A cooker's side panel has to be held at one rear point, off a frame upright. Design the piece that bridges the gap.

From the upright's outer face, the panel's inner face lies 58 mm away. The upright has an M4 blind nut set flush in it: its head is 7 mm across and its thread runs from 2.5 to 8.5 mm deep. An M4 panel screw comes from the other side and reaches 8.8 mm past the panel's inner face. The piece must stay on the frame when the panel comes off for service. People lean on the panel, say 200 N. The space is damp, and there's plenty of room around it. 400 a year.

It is a 58 mm pillar with a male M4 thread at one end and a female one at the other, so it stays in the frame when the panel screw is undone. Turned from 303 hexagon bar, it needs no milled flats: the bar itself takes the spanner.

I choose 8 mm across flats because the shoulder must reach past the blind nut's 7 mm head and bear on the upright. A 7 mm bar would reach past the nut only at its corners. At 200 N the bar is hardly loaded.

The stud is 10 mm long and so fills all 6 mm of the nut's thread. Next to the shoulder it is necked to 3.1 mm over 1.6 mm. That ends before the nut's thread begins, and it lets the shoulder seat without an unfinished thread jamming first. The other end is tapped 12 mm deep, leaving 3 mm beyond the panel screw.

CAD program (build123d, mm):

```python
"""Frame spacer."""

from build123d import *

STRONG = 2
FRAME_HALF = 244.5
SIDE_X = 302.5  # inner face of the side panels
POST_X = 274.5
WEB_U = -14
SPACER_FLATS, SPACER_STUD, SPACER_THREAD, SPACER_NECK = 8, 10, 12, (3.1, 1.6)
AXES = {"x": (1, 0, 0), "y": (0, 1, 0), "z": (0, 0, 1)}


def across(axis, at):
    return {"x": Plane.YZ.offset(at), "y": Plane.XZ.offset(-at), "z": Plane.XY.offset(at)}[axis]


def pad(axis, start, end, size, places=((0, 0),), radius=0, mode=Mode.ADD):
    """Extrudes a circle of diameter size, or a rectangle (width, height) with corners of radius, at each place."""
    with BuildSketch(across(axis, start)) as sketch, Locations(*places):
        if not isinstance(size, tuple):
            Circle(size / 2)
        elif radius == min(size) / 2:
            SlotOverall(max(size), min(size), rotation=90 * (size[1] > size[0]))
        elif radius:
            RectangleRounded(*size, radius)
        else:
            Rectangle(*size)
    extrude(sketch.sketch, end - start, dir=AXES[axis], mode=mode)


def cut(axis, start, end, size, places=((0, 0),), radius=0):
    pad(axis, start, end, size, places, radius, Mode.SUBTRACT)


def hexagon(axis, start, end, flats, place=(0, 0), mode=Mode.ADD):
    with BuildSketch(across(axis, start)) as sketch, Locations(place):
        RegularPolygon(flats / 2, 6, major_radius=False)
    extrude(sketch.sketch, end - start, dir=AXES[axis], mode=mode)


def turned(profile, mode=Mode.ADD):
    """Revolves a profile of (radius, z) about the z axis."""
    with BuildSketch(Plane.XZ) as sketch:
        Polygon(*profile, align=None)
    revolve(sketch.sketch, Axis.Z, mode=mode)


FRAME_U = FRAME_HALF - POST_X
PANEL_U = SIDE_X - POST_X
SPACERS = {"web": PANEL_U - WEB_U, "brim": PANEL_U - FRAME_U - STRONG, "frame": PANEL_U - FRAME_U}
length = SPACERS["frame"]

neck, relief = SPACER_NECK
with BuildPart() as part:
    hexagon("z", 0, length, SPACER_FLATS)
    turned([(0, -SPACER_STUD), (1.5, -SPACER_STUD), (2, 0.5 - SPACER_STUD), (2, -relief), (neck / 2, -relief), (neck / 2, 0), (0, 0)])
    cut("z", length - SPACER_THREAD, length, 4)

result = part.part
```
